Wanted: the front half of a toy robot's left forearm, cemented to a back half round the elbow pin and the hand. Datum is the middle of the elbow joint, with the arm hanging, x away from the body and z up. The seam is the upright plane through the elbow axis.

- Elbow pin: steel, 2.5 mm, from x −6.9 to 7.1, fixed in the forearm.
- Upper arm: its end is 10.2 mm wide and rounded to 5.2 mm radius. It must swing from straight to 90° forward and be stopped there.
- Hand: a stem from x −1.1 to 3.3 rises from palm and thumb, which end at z −31.6. Its collar, x −2.3 to 5.1, lies between z −29.7 and −28.3. Both reach 4 mm in front of the seam. The back of the palm slants from x 4.4 at its top to x 11.9 at z −42.6.
- Back half: pins 1.6 mm in diameter and 2 mm long at (−2.5, −13), (7.5, −13) and (9.9, −27.4).

Somebody will tug the hand with 70 N, shared by both halves. Production is 100,000 a year.

The halves clamp what they hold, so this ABS moulding is mostly a 1.5 mm shell with seats along its seam.

At the top, a slot 10.7 mm wide lets the upper arm through with 0.25 mm on each side. It is open to the front, so the elbow can bend, and its floor stops the arm at 90°. A rib behind that floor backs it up. Cheeks beside the slot carry the pin in half-round seats. Together they support about 3.2 mm of its length, so a 70 N tug presses on them with 70/(3.2 × 2.5) = 9 MPa.

The wrist opening copies the hand's stem with 0.05 mm for cement. The collar lies above it, inside the shell, and cannot pass the narrower opening, so the hand stays in even if the cement lets go.

Three bosses with sockets line up the halves. The lower end is cut on a slant as a cuff, and shallow panel lines and channels finish the front.

CAD program (build123d, mm):

```python
"""Forearm front left, drawn where it stands on the robot, which faces -y.
The brief's datum, the middle of the elbow joint, is at (38.5, 0, 132) here."""

import functools
import itertools
import math
from build123d import *

WALL = 1.5
DRAFT = 1.0
END_DRAFT = 2.0
LINE_WIDTH, LINE_DEPTH = 0.5, 0.35  # panel lines
ELBOW_Z = 132
RIB_DRAFT = 0.7
LEAD_IN = 0.3
DOWEL_BOSS, DOWEL_D, DOWEL_L = 3.4, 1.6, 2
GLUE = 0.05
ELBOW_RING = (2.5, 1.5)
FRONT, BACK = 1, -1  # sides of Plane.XZ


def tan(degrees):
    return math.tan(math.radians(degrees))


def flipped(points):
    """The same corners on the other side of the centre line."""
    return [(-p[0], *p[1:]) for p in reversed(points)]


def both(points):
    """A symmetric line of corners from its half."""
    return flipped([p for p in points if p[0]]) + list(points)


def box(u0, u1, v0, v1, radius=0):
    return [(u0, v0, radius), (u1, v0, radius), (u1, v1, radius), (u0, v1, radius)]


def beside(points, by, closed):
    """Corners moved square to their edges, to the right of the way they run."""
    flat, moved = [Vector(*p[:2]) for p in points], []
    for k, here in enumerate(flat):
        ways = [(b - a).normalized() for a, b in ((flat[k - 1], here), (here, flat[(k + 1) % len(flat)]))]
        if not closed and k in (0, len(flat) - 1):
            ways = [ways[k == 0]] * 2
        mitre = (ways[0] + ways[1]) / (1 + ways[0].dot(ways[1]))
        moved.append((here.X + by * mitre.Y, here.Y - by * mitre.X, ways[0].cross(ways[1]).Z))
    return moved


def grown(outline, by):
    """An outline of corners (u, v, radius), larger all round."""
    turn = math.copysign(1, sum(a[0] * b[1] - a[1] * b[0] for a, b in zip(outline, [*outline[1:], outline[0]])))
    return [(u, v, max(p[2] + by * math.copysign(1, bend * turn), 0.1) if p[2:] and p[2] else 0) for p, (u, v, bend) in zip(outline, beside(outline, by * turn, True))]


def stroke(line, width):
    """The outline of a band along a line of corners."""
    return [p[:2] for p in beside(line, width / 2, False) + beside(line, -width / 2, False)[::-1]]


def slot(a, b, width):
    """The outline of a round-ended slot from a to b."""
    return [(*p, 0.45 * width) for p in stroke([a, b], width)]


def wire(outline, height=0):
    """A closed wire through corners (u, v, radius)."""
    at, runs = [Vector(p[0], p[1], height) for p in outline], []
    for k, p in enumerate(outline):
        if p[2:] and p[2]:
            a, b = (at[k - 1] - at[k]).normalized(), (at[(k + 1) % len(at)] - at[k]).normalized()
            half = math.radians(a.get_angle(b) / 2)
            runs.append([at[k] + a * (p[2] / math.tan(half)), at[k] + (a + b).normalized() * (p[2] / math.sin(half) - p[2]), at[k] + b * (p[2] / math.tan(half))])
        else:
            runs.append([at[k]])
    edges = []
    for run, after in zip(runs, runs[1:] + runs[:1]):
        if len(run) == 3:
            edges.append(Edge.make_three_point_arc(*run))
        edges.append(Edge.make_line(run[-1], after[0]))
    return Wire(edges)


def prism(plane, outline, start, end, draft=0.0):
    """An outline extruded along the plane's normal; with draft it narrows toward the end."""
    if not draft:
        return plane * Solid.extrude(Face(wire(outline, start)), (0, 0, end - start))
    return plane * Solid.make_loft([wire(outline, start), wire(grown(outline, -abs(end - start) * tan(draft)), end)], ruled=True)


def peg(plane, at, diameter, start, end, draft=0.0):
    """A round boss or hole along the plane's normal; with draft it narrows toward the end."""
    base = Plane(plane.from_local_coords((*at, start)), x_dir=plane.x_dir, z_dir=plane.z_dir * math.copysign(1, end - start))
    length = abs(end - start)
    return Solid.make_cone(diameter / 2, diameter / 2 - length * tan(draft), length, base) if draft else Solid.make_cylinder(diameter / 2, length, base)


def bore(plane, at, diameter, mouth, end, draft=0.0):
    """The cutter of a hole with a lead-in at its mouth."""
    radius, way = diameter / 2, math.copysign(1, end - mouth)
    return turned(plane, at, [(0, mouth - way * 0.2), (radius + LEAD_IN, mouth - way * 0.2), (radius + LEAD_IN, mouth), (radius, mouth + way * LEAD_IN), (radius - abs(end - mouth) * tan(draft), end), (0, end)])


def stud(plane, at, diameter, root, tip, draft=0.0):
    """A pin with a lead-in at its tip."""
    radius, way = diameter / 2, math.copysign(1, tip - root)
    return turned(plane, at, [(0, root), (radius + abs(tip - root) * tan(draft), root), (radius, tip - way * LEAD_IN), (radius - LEAD_IN, tip), (0, tip)])


def turned(plane, at, profile):
    """A profile of (radius, height) revolved about the plane's normal."""
    face = Face(Wire.make_polygon([(0, r, h) for r, h in profile]))
    return plane * Pos(*at) * Solid.revolve(face, 360, Axis.Z)


def spans(lengths, blends, closed):
    """Straights and blends along a line of corners, as lists of (corner, next corner, share of the way)."""
    count, ends, out = len(blends), [], []
    for k, length in enumerate(lengths):
        a, b = blends[k] / length, blends[(k + 1) % count] / length
        ends.append((a / (a + b),) * 2 if a + b > 0.8 else (a, 1 - b))
    for k, (a, b) in enumerate(ends):
        n = (k + 1) % count
        if b > a:
            out.append([(k, n, a), (k, n, b)])
        if blends[n] and (closed or n < count - 1):
            out.append([(k, n, b), (k, n, 1), (n, (n + 1) % count, ends[n][0])])
    return out


def levelled(ring):
    """A section's corners laid into their mean plane, so that it can close the body."""
    centre = sum(ring, Vector()) / len(ring)
    normal = sum(((a - centre).cross(b - centre) for a, b in zip(ring, ring[1:] + ring[:1])), Vector()).normalized()
    return [p - normal * (p - centre).dot(normal) if abs(normal.Z) > 0.7 else p - Vector(0, (p - centre).dot(normal) / normal.Y, 0) for p in ring], normal


def sunk(net, depth, closed):
    """A net of sections moved inward by depth, for the inside of a wall."""
    rows, columns = len(net), len(net[0])
    way = math.copysign(1, levelled(net[rows // 2])[1].dot(sum(net[-1], Vector()) - sum(net[0], Vector())))
    caps = {0: levelled(net[0])[1] * way, rows - 1: levelled(net[-1])[1] * -way}
    moved = [[] for _ in net]
    for i, j in itertools.product(range(rows), range(columns)):
        along = [(net[i + s][j] - net[i][j]) * s for s in (-1, 1) if 0 <= i + s < rows]
        across = [(net[i][(j + s) % columns] - net[i][j]) * s for s in (-1, 1) if closed or 0 <= j + s < columns]
        normals = [a.cross(b).normalized() * way for a in along for b in across] + ([caps[i]] * 2 if i in caps else [])
        normals = [(n.X, n.Y, n.Z * (closed or 0 < j < columns - 1)) for n in normals]
        shift = (0, 0, 0)
        for _ in range(12):
            lack = [(depth - sum(a * b for a, b in zip(n, shift))) / len(normals) for n in normals]
            shift = [s + sum(f * n[k] for f, n in zip(lack, normals)) for k, s in enumerate(shift)]
        moved[i].append(net[i][j] + Vector(*shift))
    return moved


def blend_loft(net, row_blends, corner_blends, depth=0.0, closed=False, place=lambda p: p):
    """A loft through sections of corners, straight from corner to corner, with every crease blended over its given length.
    Open sections begin and end on the parting plane. With depth: the same body, that far under the skin."""
    columns = len(net[0])
    steps = [sum((b - a).length for a, b in zip(*pair)) / columns for pair in zip(net, net[1:])]
    sides = [sum((ring[(j + 1) % columns] - ring[j]).length for ring in net) / len(net) for j in range(columns - (not closed))]
    net = [levelled(net[0])[0], *net[1:-1], levelled(net[-1])[0]]
    if depth:
        net = sunk(net, depth, closed)
        if not closed:
            past = min(p.Z for ring in net for p in ring[1:-1] + [Vector()]) - 0.4 - depth / 2
            net = [[Vector(p.X, p.Y, past) if j in (0, columns - 1) else p for j, p in enumerate(ring)] for ring in net]
        net = [levelled(net[0])[0], *net[1:-1], levelled(net[-1])[0]]
    net = [[place(p) for p in ring] for ring in net]
    along, across = (spans(lengths, [b * (b > depth) for b in blends], shut) for lengths, blends, shut in ((steps, row_blends, False), (sides, corner_blends, closed)))

    def point(row, column):
        (i, k, s), (j, n, t) = row, column
        return (net[i][j] * (1 - t) + net[i][n] * t) * (1 - s) + (net[k][j] * (1 - t) + net[k][n] * t) * s

    def curve(points):
        return Edge.make_line(*points) if len(points) == 2 else Edge.make_bezier(*points)

    faces = [Face.make_bezier_surface([[point(r, c) for c in strip] for r in band]) for band in along for strip in across]
    rim, chords = (across[0][0], across[-1][-1]), []
    for row in (along[0][0], along[-1][-1]):
        chords += [] if closed else [curve([point(row, c) for c in rim])]
        faces.append(Face(Wire([curve([point(row, c) for c in strip]) for strip in across] + chords[-1:])))
    if not closed:
        faces.append(Face(Wire([curve([point(r, c) for r in band]) for band in along for c in rim] + chords)))
    return Solid(Shell(faces))


class Skin:
    """The outer form of one half shell. A row is (height, blend, corner, ...), and a corner is (across, out from the parting) or
    (across, out, its own height). The parting lies at seam + lean x height along the plane's normal."""

    def __init__(self, plane, side, corner_blends, rows, symmetric=False, seam=0.0, lean=0.0):
        self.plane, self.side, self.seam, self.lean = plane, side, seam, lean
        self.corner_blends = corner_blends[:0:-1] + corner_blends if symmetric else corner_blends
        self.row_blends = [row[1] for row in rows]
        ends = {0: tan(END_DRAFT), len(rows) - 1: -tan(END_DRAFT)}
        self.net = [[Vector(c[0], c[2] if c[2:] else row[0] + ends.get(k, 0) * c[1], c[1]) for c in (both(row[2:]) if symmetric else row[2:])] for k, row in enumerate(rows)]

    def parting(self, height):
        return self.seam + self.lean * height

    @functools.cache
    def body(self, depth=0.0):
        """The half as a solid, or what lies more than depth under its surface."""
        origin, x, y, z = self.plane.origin, self.plane.x_dir, self.plane.y_dir, self.plane.z_dir
        return blend_loft(self.net, self.row_blends, self.corner_blends, depth, place=lambda p: origin + x * p.X + y * p.Y + z * (self.parting(p.Y) + self.side * p.Z))

    def out(self, at, height):
        """The place along the plane's normal that lies height beyond the parting."""
        return self.parting(at[1]) + self.side * height

    def punch(self, outline, start=-3.0, draft=0.0):
        """An outline carried along the pull, from start beyond the parting out through the skin; with draft it widens."""
        middle = (0, sum(p[1] for p in outline) / len(outline))
        return prism(self.plane, outline, self.out(middle, start), self.out(middle, start + 32), -draft)

    def engraving(self, outlines, depth=LINE_DEPTH):
        """The cutter that sinks these outlines into the skin."""
        return fused([self.punch(outline) for outline in outlines]).cut(self.body(depth))

    def within(self, *solids):
        """Bosses and ribs, ended inside the wall."""
        return common(fused(solids), self.body(WALL / 2))

    def post(self, at, diameter, start=0.0):
        return peg(self.plane, at, diameter, self.out(at, start), self.out(at, start + 30), -RIB_DRAFT)

    def rib(self, outline, start=0.0):
        return self.punch(outline, start, RIB_DRAFT)

    def hole(self, at, diameter, start, end):
        return peg(self.plane, at, diameter, self.out(at, start), self.out(at, end))


def fused(solids):
    return solids[0].fuse(*solids[1:]) if solids[1:] else solids[0]


def common(a, b):
    return Part((a & b).solids())


def line(*points):
    return stroke(points, LINE_WIDTH)


LUG_X, LUG_R = (33.4, 43.6), 5.2  # the upper arm's end, on which the elbow turns
FOREARM = {side: Skin(Plane.XZ, side, [0, 2.5, 1, 1.2, 4, 0], [
    (86, 0, (36, 0), (36.4, 4), (38, 7.4), (47, 8.4 + slim / 2), (52.8, 5.5 + slim / 2), (53.6, 0)),
    (96, 4, (34, 0), (34.4, 6), (36.2, 9.8 + slim / 3), (45, 10.4 + slim / 3), (53.4, 6.4 + slim / 2), (54.8, 0)),
    (103, 3, (33, 0), (33.4, 6.6), (35.4, 10.2), (43, 10.4), (52.2, 6.4), (54, 0)),
    (109.4, 2, (33, 0), (33.4, 6.6 - slim / 2), (35.4, 10 - slim / 2), (43, 10.2 - slim / 2), (49.6, 5.6 - slim / 2), (51, 0)),
    (117.5, 5, (30.6, 0), (31, 7.4 - slim / 2), (34, 11.4 - slim), (43.6, 11.4 - slim), (51, 6 - slim / 2), (52.4, 0)),
    (126, 2.5, (30.2, 0), (30.6, 7 - slim / 2), (33.8, 12 - slim), (44.4, 12 - slim), (50.4, 6 - slim / 2), (51.6, 0)),
    (132.6, 3, (30.4, 0), (30.7, 4.4), (32.8, 7.4 + slim / 2), (44.8, 7.4 + slim / 2), (47.8, 4), (48.6, 0)),
    (135.8, 0, (31, 0), (31.2, 2 + 0.8 * slim), (32.6, 2.8 + 2 * slim), (44.8, 2.8 + 2 * slim), (46.2, 2 + 0.7 * slim), (46.6, 0)),
]) for side, slim in ((FRONT, 0), (BACK, 3))}


def dowels(skin, spots):
    """Bosses with pins on a back half, and with sockets on a front half."""
    bosses = skin.within(*(skin.post(at, DOWEL_BOSS) for at in spots))
    if skin.side == BACK:
        return fused([bosses, *(stud(skin.plane, at, DOWEL_D, skin.out(at, 0.5), skin.out(at, -DOWEL_L)) for at in spots)])
    return bosses.cut(*(bore(skin.plane, at, DOWEL_D + GLUE, skin.out(at, 0), skin.out(at, DOWEL_L + 0.4)) for at in spots))


ELBOW_PIN_D = ELBOW_RING[0]
ELBOW_PIN_X = 31.6
ELBOW_PLAY = 0.25
CUFF = [(25, 100.6), (43.2, 100.6), (52.4, 87.2), (62, 87.2), (62, 75), (25, 75)]
WRIST = box(37.4, 41.8, 99, 103)
WRIST_Y = 4


def elbow_slot(side, by=0.0):
    """Room for the upper arm: its floor and its back wall are the elbow's stops."""
    outline = grown(box(LUG_X[0] - ELBOW_PLAY, LUG_X[1] + ELBOW_PLAY, ELBOW_Z - LUG_R - 0.45, 142), by / 2)
    return prism(Plane.XZ, outline, -side * 0.5, 16 if side == FRONT else -LUG_R - 0.02 - by / 2, RIB_DRAFT)


def forearm_openings(side, by=0.0):
    return [peg(Plane.YZ, (0, ELBOW_Z), ELBOW_PIN_D + GLUE + by, ELBOW_PIN_X - 0.1, 46.2), prism(Plane.XZ, grown(WRIST, GLUE + by / 2), -side * 0.2, side * (WRIST_Y + GLUE + by / 2), RIB_DRAFT)]


def cuff_cut(side, by=0.0):
    return FOREARM[side].punch(grown(CUFF, by), -2, DRAFT)


@functools.cache
def forearm_half(side):
    skin = FOREARM[side]
    marks = [line((28, 102.6), (44.3, 102.6), (53.6, 89.2), (57, 89.2)), line((28, 128.6), (32.6, 126), (32.6, 115.6), (28, 113)), line((46.4, 113), (49.4, 109.4), (54, 106.6))]
    if side == FRONT:
        marks += [stroke([(40.6, 123.4), (41.5, 117.6), (38.8, 113.4), (40.2, 103.6)], 1.5), line((33, 124), (44.6, 124.8), (50.4, 131)),
                  *(slot((42.4, z), (46, z + 2.4), 1) for z in (105.4, 108.6, 111.8))]
    with BuildPart() as shell:
        add(skin.body())
        add(skin.engraving(marks), mode=Mode.SUBTRACT)
        add([skin.body(WALL).cut(cuff_cut(side, WALL)), cuff_cut(side)], mode=Mode.SUBTRACT)
        # seats of the elbow pin, which run on past the slot, and the backing of each stop
        cheeks = [skin.rib(box(30, LUG_X[0], 123.4, 137)), skin.rib(box(LUG_X[1], LUG_X[1] + 1.9, 120.2, 137))]
        backing = skin.rib(box(32, 45, 124.2, 128), 8.4) if side == FRONT else skin.rib(box(32, 45, 130, 137), LUG_R + 0.6)
        add(skin.within(*cheeks, backing))
        add(dowels(skin, [(36, 119), (46, 119), (48.4, 104.6)]))
        add([elbow_slot(side), *forearm_openings(side)], mode=Mode.SUBTRACT)
    return shell.part


result = forearm_half(FRONT)
```
